Between a hinge fork and the lit head of a bite indicator we need a stiff, slim link. It is glued into a 3.2 mm socket at each end; the socket bottoms are 198 mm apart, and each has a key 0.95 mm wide and 1.7 mm long, both on the same side, which must hold the head upright. A 1.6 mm electric lead has to run from end to end without fouling a weight that slides along the outside, with a 3.2 mm bore and a rubber brake ring of 3 mm bore. The head may be pushed with 5 N square to the link, 202 mm from the mouth of the fork's socket. It gets wet, and 20,000 are made a year.

The lead must leave the outside clear for the weight, so the link is a tube. At 3 mm outside it leaves 0.1 mm of glue all round in the sockets and suits the brake ring. A 0.5 mm wall gives a 2 mm bore, 0.2 mm clear round the lead.

The load decides the temper: 5 × 202 = 1,010 N·mm over 2.13 mm³ is 475 MPa at the fork. Hard-drawn stainless steel, 304 or 301, with a yield of 700 MPa or more takes this and does not rust.

Tube of stock size is cut, notched, deburred and blackened. One notch at each end, 1 mm wide and 2 mm deep, fits the keys. With 0.05 mm of play, each lets the head turn by about 1°. The outer edges have 0.2 mm chamfers to lead the brake ring on, and the bore's edges are broken by 0.1 mm so that they do not cut the lead.

CAD program (FreeCAD, mm):

```python
"""Arm."""

import FreeCAD as App
import Part
from FreeCAD import Vector

ARM_D = 3
ARM_WALL = 0.5
ARM_L = 198
KEY_W = 1
KEY_L = 2
ARM_CHAMFER = 0.2
DEBURR = 0.1

arm = Part.makeCylinder(ARM_D / 2, ARM_L)
rims = [e for e in arm.Edges if isinstance(e.Curve, Part.Circle)]
arm = arm.makeChamfer(ARM_CHAMFER, rims)  # leads the brake ring on

bore_r = ARM_D / 2 - ARM_WALL
arm = arm.cut(Part.makeCylinder(bore_r, ARM_L))
bore_rims = [
    e
    for e in arm.Edges
    if isinstance(e.Curve, Part.Circle) and abs(e.Curve.Radius - bore_r) < 1e-6
]
arm = arm.makeChamfer(DEBURR, bore_rims)

# Notches in line, for the keys in the two sockets that set the head upright
notches = [
    Part.makeBox(ARM_D, KEY_W, 2 * KEY_L, Vector(0, -KEY_W / 2, z - KEY_L))
    for z in (0, ARM_L)
]

result = arm.cut(notches)
Part.show(result)
```
